After each trip a small lever must turn back under a pawl, and this spring returns it. It sits round the lever's 4.3 mm hub, the datum, in a space 2.25 high. One end bears on a fixed 2.4 post at radius 6.5, 102°; the other on the lever's 1.6 peg at radius 4.7, 30°. It should give at least 1.2 N mm at rest and no more than 3 N mm when the lever has turned 15° against it, because a weak magnet has to overcome it. The place is warm and cannot be greased; 2,000,000 a year.

The torque is tiny and the space low, which points to a torsion spring of thin wire wound round the hub. Stainless 301 wire needs no coating.

Wire of 0.4 on a 5.2 mean diameter leaves 0.25 round the hub. Three turns plus what the two pegs add make 3.54 turns; at 0.48 pitch the body is 2.1 high and fits the 2.25.

The rate is 190,000 × 0.4⁴ / (10.8 × 5.2 × 3.54) = 24 N mm per turn, or 0.068 per degree. Wound up 22° at fitting, it gives 1.5 N mm at rest and 2.5 after the lever's 15°. That is about 400 MPa in the wire, little for spring temper.

The program draws the spring free, as it is coiled: 1254° from leg to leg, 22° less than the 1276° it has on its pegs. Coiled to the fitted shape it would give nothing at rest, where 1.2 N mm is needed, and only 1.0 after the lever's 15°. Winding up also narrows the coil, so the free mean diameter is 5.2 × 1276 / 1254 = 5.29, which comes down to 5.2 at fitting.

Each leg leaves the coil at a tangent; once fitted, it touches the side of its peg and runs 1.2 past it, so it cannot slip off.

The part in build123d (millimetres):

```python
"""Latch spring, drawn free, as it is coiled; fitting winds it up."""

from math import acos, atan2, degrees, sqrt
from build123d import *

POST_D = 2.4
WIND_UP = 22  # degrees, from the free shape to the fitted one


def polar(radius, angle):
    return Vector(radius, 0).rotate(Axis.Z, angle)


def bearing(vector):
    return degrees(atan2(vector.Y, vector.X))


CARRIER_POST = polar(6.5, 102)
LATCH_PEG = polar(4.7, 30)


def torsion(wire, radius, turns, hand, low, high):
    """Sizes of a torsion spring whose legs bear on two pegs, each given as its place and radius."""
    angles, legs = [], []
    for (peg, peg_r), side in ((low, hand), (high, -hand)):
        reach = radius + wire / 2 + peg_r
        angles.append(bearing(peg) + side * degrees(acos(reach / peg.length)))
        legs.append(sqrt(peg.length ** 2 - reach ** 2) + 1.2)
    return {"wire": wire, "radius": radius, "hand": hand, "pitch": 1.2 * wire, "start": angles[0], "legs": legs,
            "wind": 360 * turns + hand * (angles[1] - angles[0]) % 360}


LATCH_SPRING = torsion(0.4, 2.6, 3, 1, (CARRIER_POST, POST_D / 2), (LATCH_PEG, 0.8))


def wire(path, diameter):
    with BuildPart() as part:
        with BuildSketch(Plane(path @ 0, z_dir=path % 0)):
            Circle(diameter / 2)
        sweep(path=path)
    return part.part


def winding(points, heading):
    """Tangent arcs through the points of a helix."""
    with BuildLine() as line:
        for pair in zip(points, points[1:]):
            heading = TangentArc(pair, tangent=heading) % 1
    return line.line


def spring_points(wire, radius, hand, pitch, start, legs, wind):
    """The middle line of a torsion spring, from the tip of its lower leg to the tip of the upper."""
    steps = 2 * round(wind / 120)
    turns = [polar(radius, start + hand * wind * k / steps) + (0, 0, pitch * wind / 360 * k / steps) for k in range(steps + 1)]
    return [turns[0] + polar(legs[0], start - hand * 90), *turns, turns[-1] + polar(legs[1], start + hand * (wind + 90))]


# The free coil has less wind than the fitted one, and is wider in proportion
fitted = LATCH_SPRING["wind"]
free = fitted - WIND_UP
sizes = {**LATCH_SPRING, "wind": free, "radius": LATCH_SPRING["radius"] * fitted / free}

first, *turns, last = spring_points(**sizes)
with BuildLine() as path:
    Line(first, turns[0])
    add(winding(turns, turns[0] - first))
    Line(turns[-1], last)

result = wire(path.wire(), sizes["wire"])
```
